- This part carries a slotted machine bed on two levelling feet and lets each side be set in height.
- Datum: the bed's centre line, at its underside.
- Bed: two beams, each 45 mm wide, centred 247.5 mm either side. Each has an 8 mm slot below, which takes M8 slot nuts. The bed's outer faces are at 270 mm.
- Feet: M16 stems, upright, 305 mm either side, each with a 24 mm lock nut from below. Stems must be free to rise past the bed.
- Room: 360 mm either side of the centre line.
- Load: up to 500 N on one foot.
- Dry workshop. 180 a year.

Since the stems stand outside the bed, the part is a bridge that sticks out past both beams. A 680 mm length of 100 x 15 mm flat bar in 6061 needs only sawing, drilling and tapping.

The foot pushes up 57.5 mm from the beam's middle, so the moment is 500 x 57.5 = 28,750 N mm. Across the two screw holes the section modulus is 82 x 15² / 6 = 3,075 mm³, which gives 9 MPa. Thickness is set by the M16 thread instead: 15 mm is close to one diameter.

Two 9 mm holes under each beam, 50 mm apart along it, take M8 screws into the slot nuts and stop the plate from turning. The threads lie 35 mm from the bar's ends.

The part in CadQuery (millimetres):

```python
"""Levelling plate. z = 0 is its underside; the bed's underside, the brief's datum, rests on its top at z = 15. The beams run along x."""

import cadquery as cq

CLEAR = {3: 3.4, 4: 4.5, 5: 5.5, 6: 6.6, 8: 9}
FOOT_SPAN = 610
LEVEL_W, LEVEL_L, LEVEL_T, LEVEL_PITCH = 100, 680, 15, 50
BED_W = 540
CELL = 45
BEAM_SPAN = BED_W - CELL

plate = (
    cq.Workplane("XY")
    .rect(LEVEL_W, LEVEL_L)
    .extrude(LEVEL_T)
    .faces(">Z")
    .workplane(origin=(0, 0, LEVEL_T))
    .pushPoints([(0, s * FOOT_SPAN / 2) for s in (-1, 1)])
    .hole(16)
    .faces(">Z")
    .workplane(origin=(0, 0, LEVEL_T))
    .rarray(LEVEL_PITCH, BEAM_SPAN, 2, 2)
    .hole(CLEAR[8])
)

result = plate
```
